The rear end of a drone's pod has to be closed by a wall that carries the petrol engine and keeps its heat and any flame out. Datum: centreline and ground; y, z in mm.

The pod's end is 290 mm wide at z 490, with keel at z 320 and crown at z 596. Four structural tubes end there with M6 threads at (±125, 465) and (±60, 355). The engine's rubber mounts have M6 studs at (±45, 455) and (±45, 545). M4 screws hold a hood at (±118, 494) and (0, 583), and a pump at (±31, 400). Leads and a hose pass in grommets for 14 mm holes at (±85, 435), (60, 412) and (−17, 352).

The propeller pushes forward with up to 350 N. The 5 kg engine overhangs by 130 mm and sees 3.8 g. Build rate: 40 a year.

Plywood would be light enough, but it burns, so the wall is 2.5 mm 6061 sheet with 0.5 mm stainless steel over its whole rear face. Both sheets are laser-cut to the same outline, each with all its holes in one setting, and the wall's own screws and studs hold them together.

6061 alone wouldn't keep a fire out: it melts from about 580 °C, and a petrol flame is near 1000 °C. The steel melts only near 1400 °C, so it still bars the flame where the aluminium softens; it makes the wall 0.17 kg heavier than 3 mm of 6061. The grommets' 11.4 mm bores would stand open round a 6 mm hose and thin leads, so all four are packed with fire sealant once leads and hose are in. A bare plastic hose would melt out of its sealant, so the hose's designer is asked for 6 mm PTFE, in a silicone fire sleeve from the wall to the pump.

It is 3 mm thick in all, as the grommets need. Thrust presses it forward on the tube ends; the M6 screws carry the engine's weight and the 24 N m of its overhang at 3.8 g. Each side's two studs pass 175 N to a longeron 80 mm away. That is 14 N m, or about 90 MPa in a strip 150 mm wide of the 6061 alone, which in its T6 temper yields at 240 MPa.

The outline is the pod's full outer section, so the sheet covers the ends of both shells. M6 holes are 6.6 mm and M4 holes 4.5 mm, enough to take up the positions of separately made tubes, hood and pump. With grommets in the four 14 mm holes, no lead or hose touches a cut edge.

The model, in build123d:

```python
"""Firewall, drawn lying flat: x is the brief's y, y is its z, and the thickness runs forward from the rear face."""

import math
from build123d import *

SEAM = 0.5  # gap where one skin passes another
DRAFT = 4
CLEAR = {3: 3.4, 4: 4.5, 5: 5.5, 6: 6.6, 8: 8.5}  # clearance holes
PORT, STARBOARD = 1, -1
SIDES = (STARBOARD, PORT)
POD = [(-355, 145, 490, 320, 596, 3), (-320, 166, 490, 288, 615, 3), (-260, 182, 490, 274, 632, 3),
       (-120, 198, 492, 266, 650, 3), (100, 208, 510, 262, 663, 3), (330, 210, 527, 263, 670, 3),
       (490, 210, 534, 270, 675, 2.9), (610, 210, 537, 287, 690, 2.8), (730, 210, 540, 299, 721, 2.7),
       (850, 210, 541, 306, 758, 2.6), (960, 210, 541, 309, 789, 2.5), (1080, 207, 539, 313, 807, 2.4),
       (1200, 197, 533, 322, 795, 2.3), (1300, 181, 525, 334, 769, 2.2), (1400, 155, 513, 348, 724, 2.1),
       (1500, 118, 494, 371, 655, 2), (1600, 66, 475, 405, 553, 2), (1660, 21, 464, 443, 485, 2)]
HULL = tuple((x, half, chine, keel, n) for x, half, chine, keel, crown, n in POD)
CHINE_GAP = 1.5
DECK = tuple((x, half, chine + CHINE_GAP, crown, min(n, 2.3)) for x, half, chine, keel, crown, n in POD)
POD_TAIL = POD[0][0] - SEAM
LONGERON_Y, LONGERON_Z, RAIL_Y, RAIL_Z = 125, 465, 60, 355
FIREWALL, FIREWALL_WAY, FIREWALL_WAYS = 3, 14, [(-85, 435), (85, 435), (60, 412), (-17, 352)]
PUMP_Z, PUMP_SIZE = 400, (34, 50, 34)
EAR = 12
ENGINE = Pos(POD_TAIL - FIREWALL, 0, 500) * Rot(0, -90, 0)  # its own z runs aft, its x up
MOUNT_SQUARE = 90
COWL_TOP = 570
COWL_FLAT = 50
COWL_RADIUS = 55
COWL_SIDE = 42
COWL_TAB_HOLE = 13
CUT = Mode.SUBTRACT
FLIP = Rot(180, 0, 0)
ACROSS_POD = Plane.YZ.location


def blend(rows, x):
    """The sizes at x, on smooth curves through the rows that never overshoot them."""
    def rate(k, i):
        k = min(max(k, 0), len(rows) - 2)
        return (rows[k + 1][i] - rows[k][i]) / (rows[k + 1][0] - rows[k][0])

    def slope(k, i):
        before, after = rate(k - 1, i), rate(k, i)
        return 2 * before * after / (before + after) if before * after > 0 else 0

    k = min(max(sum(row[0] <= x for row in rows) - 1, 0), len(rows) - 2)
    a, b = rows[k], rows[k + 1]
    step = b[0] - a[0]
    t = (x - a[0]) / step
    return [a[i] + (b[i] - a[i]) * t * t * (3 - 2 * t) + step * t * (1 - t) * ((1 - t) * slope(k, i) - t * slope(k + 1, i))
            for i in range(1, len(a))]


def skin_point(rows, x, angle):
    """A point on a half body; angle runs from 0 at the port rim to 180 at the starboard rim."""
    half, rim, crown, n = blend(rows, x)
    across, up = math.cos(math.radians(angle)), math.sin(math.radians(angle))
    reach = (abs(across) ** n + max(up, 0) ** n) ** (-1 / n)
    lean = math.tan(math.radians(DRAFT)) * abs(crown - rim)
    return Vector(x, (half - lean * reach * up * (1 - max(up, 0))) * reach * across, rim + (crown - rim) * reach * up)


def through(points):
    return Edge.make_spline(points, parameters=list(range(len(points))))


def corners(length, width):
    return [(a * length / 2, b * width / 2) for a in (-1, 1) for b in (-1, 1)]


def holes(places, diameter):
    """Round holes in the open sketch."""
    with Locations(*places):
        Circle(diameter / 2, mode=CUT)


COWL_TABS = [Pos(ENGINE.position.X, 0, 0) * ACROSS_POD * Pos(side * (COWL_FLAT + COWL_RADIUS), COWL_TOP - abs(side) * (COWL_RADIUS + COWL_SIDE / 2))
             * Rot(0, 0, -90 * side) for side in (STARBOARD, 0, PORT)]
LONGERONS = [(side * LONGERON_Y, LONGERON_Z) for side in SIDES]
RAILS = [(side * RAIL_Y, RAIL_Z) for side in SIDES]
PUMP = ENGINE * Pos(PUMP_Z - ENGINE.position.Z, 0)
ENGINE_STUDS = [(y, ENGINE.position.Z + z) for y, z in corners(MOUNT_SQUARE, MOUNT_SQUARE)]


def ear_holes(width, middle=(0, 0)):
    return [(middle[0], middle[1] + side * (width + EAR) / 2) for side in SIDES]


COWL_SCREWS = [tab * Pos(0, COWL_TAB_HOLE) * FLIP for tab in COWL_TABS]
PUMP_SCREWS = [PUMP * Pos(*ear) for ear in ear_holes(PUMP_SIZE[1])]

belly, crown = ([Vector(p.Y, p.Z) for p in (skin_point(rows, POD_TAIL, a) for a in range(0, 181, 10))] for rows in (HULL, DECK))
with BuildPart() as wall:
    with BuildSketch():
        add(Face(Wire([through([belly[0], *crown[1:-1], belly[-1]]), through(belly[::-1])])))
        holes(LONGERONS + RAILS + ENGINE_STUDS, CLEAR[6])
        holes(FIREWALL_WAYS, FIREWALL_WAY)
        holes([(screw.position.Y, screw.position.Z) for screw in COWL_SCREWS + PUMP_SCREWS], CLEAR[4])
    extrude(amount=FIREWALL)  # both sheets as one: 0.5 of stainless steel at the rear, then 2.5 of 6061

result = wall.part
```
